A spring pushes a cart's caster arm down when the floor dips. This part is the fixed shelf that the spring pushes against.
- Cross beam that carries it: 120 mm square, outside corner radius 16. Datum: the beam's centreline and underside.
- Spring: axis vertical, 95 mm from the centreline. Its upper guide has a 50 mm collar, which must bear level with the beam's underside, and a 19.4 mm shank that stands 12 mm above it.
- Two upright gussets, 15 mm thick, stand on the shelf 70 mm each side of the spring and reach the deck.
- Force: 2.7 kN upward at most.
- 200 a year; indoors.

The shelf must lie level with the beam's underside, just where the beam's corner is rounded. A 15 mm plate would touch only the curve. At 25 mm thick, 9 mm of its edge meets flat wall above the 16 mm radius and can be welded properly.

Strength doesn't ask for that thickness. Between gussets 140 mm apart, 2,700 x 140/4 on the section beside the hole gives about 13 MPa.

It is laser-cut from S235 plate, 90 mm out from the beam and 170 mm along it. The length leaves 7.5 mm outside each gusset for a weld. A 20 mm hole, 35 mm from the beam's face, locates the guide's shank while its collar is welded. The two free corners are rounded to 12 mm.

The part in CadQuery (millimetres):

```python
"""Spring seat."""

import cadquery as cq

CROSS = (120, 120, 8)
CROSS_HALF = CROSS[0] / 2
WEB_PLATE = 15
SEAT_W = 90
SEAT_T = 25
SEAT_GUSSET_Y = 70
SPRING_X = 95
SPIGOT_SHANK = (20, 12)

half = SEAT_GUSSET_Y + WEB_PLATE
d = SPIGOT_SHANK[0]

seat = (
    cq.Workplane("XY", origin=(CROSS_HALF, 0, 0))
    .box(SEAT_W, 2 * half, SEAT_T, centered=(False, True, False))
    .edges("|Z")
    .edges(">X")
    .fillet(12)
    .faces(">Z")
    .workplane(origin=(SPRING_X, 0, SEAT_T))
    .hole(d)
)

result = seat
```
